The last piece of a robot arm joins the wrist joint to the customer's tool and houses a small circuit board; 4,000 are needed a year, sealed to IP54. From the joint's 75 mm face (z = 0), the tool face lies at 34.3 mm and follows ISO 9409-1-50-4-M6: a 63 h8 spigot, a 31.5 H7 recess, four M6 on a 50 mm circle and a 6 mm dowel. The joint has a 53.9 mm spigot 4 mm high, and is held by eight M3 screws on a 63 mm circle, 36° apart with none at 0° and 180°; a radial M3 screw at z = 3.1 mm, 180°, sets its angle. The board is 50 mm round, with two M2 screws at 20.5 mm radius, and an M8 x 1 socket faces outward in line with the dowel. The tool weighs 5 kg, and wrist torque peaks at 28 N m.

Nearly every face is round about one axis, so the flange is turned from 6061-T6 and then milled and drilled. At 4,000 a year no casting tool is needed.

A 54 mm bore, 22 mm deep, centres on the joint's spigot and becomes the board's room, with 2 mm round the board. It leaves 12.3 mm of metal under the bolt circle. The M6 threads are 9 mm deep, one and a half diameters, and their drilled points stop about 0.8 mm short of the room, so no water enters through an empty bolt hole.

The wall between bore and outside is 10.5 mm thick and takes the eight M3 threads, 7.6 mm deep. The spigot is 6.5 mm high, and the recess goes equally deep, leaving a 5.8 mm floor. A flat milled 36 mm from the axis gives the socket a square seat, with 9 mm of wall for its thread.

The part in build123d (millimetres):

```python
"""Tool flange."""

import math
from types import SimpleNamespace
from build123d import *

def sin(a):
    return math.sin(math.radians(a))


def cos(a):
    return math.cos(math.radians(a))


def tan(a):
    return math.tan(math.radians(a))


def evenly(count, first=0):
    return [first + 360 * k / count for k in range(count)]


def circle_of(radius, angles):
    return [(radius * cos(a), radius * sin(a)) for a in angles]


SHOULDER_HEIGHT = 89.2
UPPER_OFFSET = 135.85
WRIST_STEP = 94.65
TOOL_REACH = 82.3
RATIO = 101
EFFICIENCY = 0.75
FOOT_HEIGHT, WRIST_PORT_HEIGHT = 20, 48
JOINT_SIZES = dict(
    name=("Large", "Small"),
    seam_r=(58, 37.5), barrel_r=(58.6, 38), blend=(16, 11),
    port_z=(SHOULDER_HEIGHT - FOOT_HEIGHT, WRIST_PORT_HEIGHT),
    port_x=(UPPER_OFFSET - SHOULDER_HEIGHT + FOOT_HEIGHT, WRIST_STEP - WRIST_PORT_HEIGHT),
    rim_z=(106, 73), slant=(21, 20),
    # the seam: bright rim, keyhole plate, gap for the spanner, the housing's nose, the start of its skin
    bright=(3.5, 2.5), keyhole_t=(4.5, 3.5), nose_z=(8.2, 6.3), skin_z=(9.5, 7.5), nose_r=(56.2, 35.95),
    scarf_gap=(2, 1.2),  # the slide ring's slit, into which it grows when warm
    pilot_r=(46, 27), pilot_h=(4, 4), hub_h=(6, 5), align_angle=(15, 0),
    bolt=(4, 3), link_length=(12, 10), link_r=(51, 31.5), keyhole_d=(8.5, 6.8), twist=(9, 12),
    port_angles=(evenly(12), [a for a in evenly(10) if a % 180]),
    # strain wave gear
    gear_size=(25, 14), gear_r=(55, 35), spline_r=(42.5, 25), pitch_r=(32, 18), race_r=(45, 27), output_seal_r=(46.5, 28),
    spline_z=(11, 8.5), inner_z=(21, 15), outer_z=(22, 17), hat_z=(37, 29.5), shoulder_z=(40, 32),
    gear_bolt_r=(51, 32), gear_bolts=(12, 8), output_bolt_r=(38.5, 22), output_bolts=(16, 8), gear_bolt_length=(25, 20), sunk_z=(3, 2),
    cord=(1, 0.8), spline_ring=(67, 37.5), hat_ring=(94, 57.5),  # its two O-rings: their thickness and bores
    # the casting's inside
    wall=(3.4, 3), rib_r=(3.3, 3), rib_draft=(1, 1.4),
    room_r=(54.2, 34.3), web_z=(44, 36), ledge_z=(45.5, 38), ledge_r=(47, 29.5), sleeve_r=(37.5, 27.8), sleeve_z=(84, 56),
    # motor and shaft
    stator_r=(34, 25), gap_r=(21.5, 15.5), stack_z=(52, 43), stack=(26, 8), lead_angle=(24, 22),
    bearing=("6805", "6802"), journal=(25, 15), bearing_d=(37, 24), bearing_w=(7, 5), inner_ring_d=(28.8, 17.9),
    shaft_bore=(19, 11), shaft_d=(28, 17), collar_r=(16, 10.5), seal_d=(38, 25), seal_w=(5, 4), front_seal_d=(32, 21), front_seal_w=(4, 3),
    key=(3, 2), key_length=(8, 6),  # DIN 6885 A
    tube_d=(17, 10), tube_bore=(14, 8), tube_bearing=("F6703", "F6700"), tube_bearing_d=(23, 15),
    liner_bore=(11.5, 6), liner_bell=(2.5, 1.8),  # the liner of the tube's rear mouth
    # cooling plate, brake, board and encoder bracket
    plate_r=(53.5, 34), plate_rim_r=(46, 27), plate_z=(89, 60), flat_x=(41, 26), rim_gap=(50, 25),
    plate_bolt_r=(39.5, 30.5), plate_angles=(evenly(4, 45), (95, 145, 215, 265)),
    # the brake's clutch: the shaft's tail and its flats, the friction washers, the disc spring (thickness, free and fitted height), a DIN 471 circlip
    tail_d=(23, 14), flats=(21.4, 12.8), washer_d=(35, 24), disc_spring=((0.55, 1.35, 0.85), (0.35, 0.8, 0.5)),
    groove_d=(22, 13.4), circlip_t=(1.2, 1), star_arm=((8, 3.5), (5.5, 3)), hub_screw_angle=(245, 270),
    brake_r=(29, 20), brake_angle=(90, 120), magnet_r=(15, 10.5), clip_r=(21, 14.5), clip_angle=(-90, -120), clip_h=(14, 11), bundle=(3.2, 2.2),
    post_r=(50, 30.5), post_angles=(evenly(4, 45), evenly(3, 60)), post_h=(5, 10), cap_posts=((20, 7, 7, 20), (10, 10, 10)),
    # the board's sockets from J1 on (x, y, turn): the wires come through the axis on one side, and through the port on the other
    plugs=("Micro-Fit", "XH"), power_pins=(("+48V", "GND") * 2, ("+48V", "GND")),
    sockets=({"axis power": (9, -39, 0), "axis data": (-3, -41, 0), "port power": (33, -16, 90), "port data": (36, -24, 90),
              "motor": (34.5, 12, 90), "encoder": (-37, 0, 90), "wrist power": (-15, -39, 0)},
             {"axis power": (-9.5, -22.5, 0), "axis data": (-17, -20.5, 0), "port power": (20.5, -13.5, 90), "port data": (21.2, -20.2, 0),
              "motor": (21, 7, 90), "encoder": (-23.5, -13, 0)}),
    # where the port's wires rise past the board, and the free lengths: through the joint, motor and encoder leads, power and data branches
    fork=((47, -12, 104), (30.5, -8, 74)), through=((149, 144), (116, 113)), leads=((80, 15), (62, 22)), lead_gauge=(16, 22), lead_pitch=(2.1, 1.2),
    branches=({"axis": (29, 30), "port": (41, 24)}, {"axis": (19, 25), "port": (29, 26)}),
    # the cap above its bead, row by row (radius, height on the axis, slant): wall, rounded edge, crown
    cap_rows=([(58.8, 110, 21), (56.2, 120.5, 13.5), (55, 124, 12), (52.8, 127, 11),
               (49.6, 129.2, 10.3), (46, 130.2, 10), (32, 131.4, 10), (18, 132.1, 10), (4, 132.4, 10)],
              [(38.3, 78, 20), (36.6, 95, 3), (35.8, 97.8, 2.6), (34.2, 100, 2.3),
               (31.9, 101.6, 2), (29, 102.4, 2), (20, 103.4, 2), (11, 104, 2), (3, 104.2, 2)]),
    rated=(108, 11), peak=(150, 28),  # N m: the gear's limit for mean torque, and the controller's limit
    motor_torque=(1.5, 0.27), torque_constant=(0.135, 0.09),  # N m, N m/A
)
LARGE, SMALL = (SimpleNamespace(**{key: pair[k] for key, pair in JOINT_SIZES.items()}) for k in (0, 1))
BOARD_T = 1.6
BRACKET_T = 2
STAR_T = 2.5
WASHER_T = 1
ALIGN_Z = 3.1
ALIGN_SEAT = 0.2
ALIGN_SEAT_D = 6.5
ALIGN_FREE = 4.5
SLIP = 0.04
for j in (LARGE, SMALL):
    j.link_angles = [a for a in j.port_angles if a % 180]  # none at 0 and 180 degrees: on a housing's side port, which has the same screw circle, no spanner reaches them
    j.link_depth = j.link_length - j.keyhole_t + 1.1
    j.plate_bolts = circle_of(j.plate_bolt_r, j.plate_angles)
    j.front_z = j.spline_z - 1 - j.bearing_w
    j.rear_z = j.plate_z - 2 - j.bearing_w
    j.front_seal_z = j.front_z - 0.5 - j.front_seal_w
    j.key_z = (j.spline_z - 1 + j.inner_z) / 2
    j.clutch_z = j.plate_z + 0.5
    j.star_z = j.clutch_z + WASHER_T
    j.spring_z = j.star_z + STAR_T + WASHER_T
    j.circlip_z = j.spring_z + j.disc_spring[2]
    j.board_z = j.plate_z + 12
    j.board_top = j.board_z + BOARD_T
    j.bracket_z = j.board_top + j.post_h
    j.bracket_top = j.bracket_z + BRACKET_T
    j.tube_end = j.bracket_top + 5
    j.reader_x = -j.magnet_r - 4.5
    j.disc_r = j.brake_r - 4
    j.shaft_span = (j.front_seal_z + 0.8, j.board_z - 0.7)
    j.disc_screw_z = j.shaft_span[1] - 1.7
    j.mouth_z = -j.hub_h - 2
    j.amps = round(j.rated / (RATIO * EFFICIENCY * j.torque_constant), 1)
TOOL_LENGTH = TOOL_REACH - WRIST_PORT_HEIGHT
TOOL_SPIGOT, TOOL_RECESS, TOOL_BOLT_R, TOOL_DOWEL, TOOL_STEP = 63, 31.5, 25, 6, 6.5  # ISO 9409-1-50-4-M6
TOOL_BOLTS, TOOL_MOUTH, TOOL_ROOM, SOCKET_Z, SOCKET_X = evenly(4, 45), 7, 22, 16, 36
SMALL_BOARD_HOLES = circle_of(20.5, (100, 280))
PITCH = {2: 0.4, 2.5: 0.45, 3: 0.5, 4: 0.7, 5: 0.8, 6: 1, 8: 1.25}
CLEARANCE = {2: 2.4, 2.5: 2.9, 3: 3.4, 4: 4.5, 6: 6.6, 8: 8.5}
THREADS = SimpleNamespace(plate=7, post=6.4, tool=9, board=5.2, gripper=8.2, guard=6.5, motor=6.2, palm=5)  # depths of blind threads
UP = (Align.CENTER, Align.CENTER, Align.MIN)


def corners(points):
    """A profile's (r, z) corners; a third number chamfers that corner."""
    out = []
    for before, here, after in zip(points[-1:] + points[:-1], points, points[1:] + points[:1]):
        for other in (before, after) if len(here) > 2 else ():
            share = here[2] / math.dist(here[:2], other[:2])
            out.append((here[0] + (other[0] - here[0]) * share, here[1] + (other[1] - here[1]) * share))
        if len(here) == 2:
            out.append(here)
    return out


def section(points):
    """The sketch of a round piece's half section, in the XZ plane."""
    return Face(Wire.make_polygon([(r, 0, z) for r, z in corners(list(points))]))


def on_top(points, z):
    return [Pos(x, y, z) for x, y in points]


def underneath(points, z):
    return [Pos(x, y, z) * Rot(180, 0, 0) for x, y in points]


def radial(angle, radius, z):
    return Rot(0, 0, angle) * Pos(radius, 0, z) * Rot(0, 90, 0)


def drill_depth(d, depth, pitch=None):
    return depth + 1.6 * (pitch or PITCH[d])


def drilled(places, d, depth):
    """Blind holes that end in a 140 degree point."""
    tool = Solid.revolve(section([(0, 0), (d / 2, 0), (d / 2, -depth), (0, -depth - d / 2 * tan(20))]), 360, Axis.Z)
    add([at * tool for at in places], mode=Mode.SUBTRACT)


def tapped(places, d, depth, pitch=None):
    core, end = (d - (pitch or PITCH[d])) / 2, drill_depth(d, depth, pitch)
    tool = Solid.revolve(section([(0, 0), (d / 2, 0), (d / 2, -depth), (core, -depth), (core, -end), (0, -end - core * tan(20))]), 360, Axis.Z)
    add([at * tool for at in places], mode=Mode.SUBTRACT)


def bored(places, d, depth):
    """Flat-bottomed or through holes."""
    add([at * Pos(0, 0, -depth) * Solid.make_cylinder(d / 2, depth) for at in places], mode=Mode.SUBTRACT)


def alignment_place(j):
    """The seat of a seam's alignment screw, from the output flange's face."""
    return radial(j.align_angle, j.seam_r - ALIGN_SEAT, -ALIGN_Z)


def alignment_hole(j, face, seat=True):
    """In the piece that lies against a flange; tapped next to the pilot."""
    at = face * alignment_place(j)
    if seat:
        bored([at * Pos(0, 0, 4)], ALIGN_SEAT_D, 4)
    drilled([at * Pos(0, 0, 1)], CLEARANCE[3], ALIGN_FREE + 1)
    bored([at], 3, j.seam_r - j.pilot_r)


def tool_flange_profile():
    j, step, spigot = SMALL, TOOL_LENGTH - TOOL_STEP, (TOOL_SPIGOT - SLIP) / 2
    return [(0, TOOL_ROOM), (j.pilot_r, TOOL_ROOM), (j.pilot_r, 0, 0.4), (j.seam_r, 0, 0.3),
            (j.seam_r, step, 2), (spigot, step), (spigot, TOOL_LENGTH, 0.8),
            (TOOL_RECESS / 2, TOOL_LENGTH, 0.5), (TOOL_RECESS / 2, step), (0, step)]


j = SMALL
with BuildPart() as flange:
    revolve(section(tool_flange_profile()), Axis.Z)
    tapped(on_top(circle_of(TOOL_BOLT_R, TOOL_BOLTS), TOOL_LENGTH), 6, THREADS.tool)
    drilled(on_top([(TOOL_BOLT_R, 0)], TOOL_LENGTH), TOOL_DOWEL, 7)
    with Locations(*underneath(circle_of(TOOL_BOLT_R, [0, *TOOL_BOLTS]), TOOL_LENGTH)):
        Cone(TOOL_MOUTH / 2, 0, TOOL_MOUTH / 2, align=UP, mode=Mode.SUBTRACT)
    tapped(underneath(circle_of(j.link_r, j.link_angles), 0), j.bolt, j.link_depth)
    alignment_hole(j, Rot(0, 180, 0), seat=False)  # for a flush set screw
    tapped(underneath(SMALL_BOARD_HOLES, TOOL_ROOM), 2, THREADS.board)
    with Locations((SOCKET_X + 2, 0, SOCKET_Z)):
        Box(4, 30, 14, mode=Mode.SUBTRACT)
    bored([radial(0, SOCKET_X, SOCKET_Z)], 8, 11)  # M8 x 1 for the tool socket

result = flange.part
```
